A patient in a walking robot leans with her sacrum on a flat metal plate, with up to 846 N at the worst moment, and this part lies between the two. The plate is 196 mm wide and runs 113 mm down from a slight bend, with twelve 22 mm holes in it; the heads of its fixing screws end 11 mm above the bend and must stay free. She must not feel the plate's edges through her clothes in an hour's training, and 60 pieces are wanted a year.

The load should spread over as much of the plate as there is. A pad of 200 by 112 mm bears only where there is metal behind it: 196 × 110 mm less twelve holes of 380 mm² leaves 17,000 mm², and 846 N / 17,000 mm² = 50 kPa.

It is 4 mm wider than the plate, so foam stands 2 mm over each side edge. Set 3 mm below the bend, it also covers the lower edge by 1.6 mm, and stays 14 mm clear of the screw heads. The plate's lower corners are square, and would stand 0.8 mm out past a rounding of 8 mm; the pad's corners are rounded to 5 mm, which covers them by 0.4 mm.

The thickness is 15 mm, to keep the plate's holes and edges from being felt. That holds only with a firm foam: soft upholstery foam gives way by 40% at under 10 kPa, and would be pressed flat at 50 kPa. The sheet is therefore a closed-cell cross-linked polyethylene foam of about 33 kg/m³. It takes about 50 kPa at 25% compression, which leaves 11 mm under her at the worst moment. The pad is a plain block with rounded corners, cut from foam sheet with a simple knife die. A moulded cushion would need a tool for only 60 a year, and the flat plate asks for no shaped back.

CAD program (OpenSCAD, mm):

```openscad
// Seat pad. The origin is the middle of the face that lies on the plate, with Y up the plate and Z toward the patient; the plate's bend is at Y = 59.

$fn = 96;

seat_pad = [200, 112, 15];  // closed-cell polyethylene foam that takes about 50 kPa at 25% compression
corner = 5;  // covers the plate's square lower corners

module pad(size, corner) {
    linear_extrude(size[2])
        offset(r = corner)
            square([size[0] - 2 * corner, size[1] - 2 * corner], center = true);
}

pad(seat_pad, corner);
```
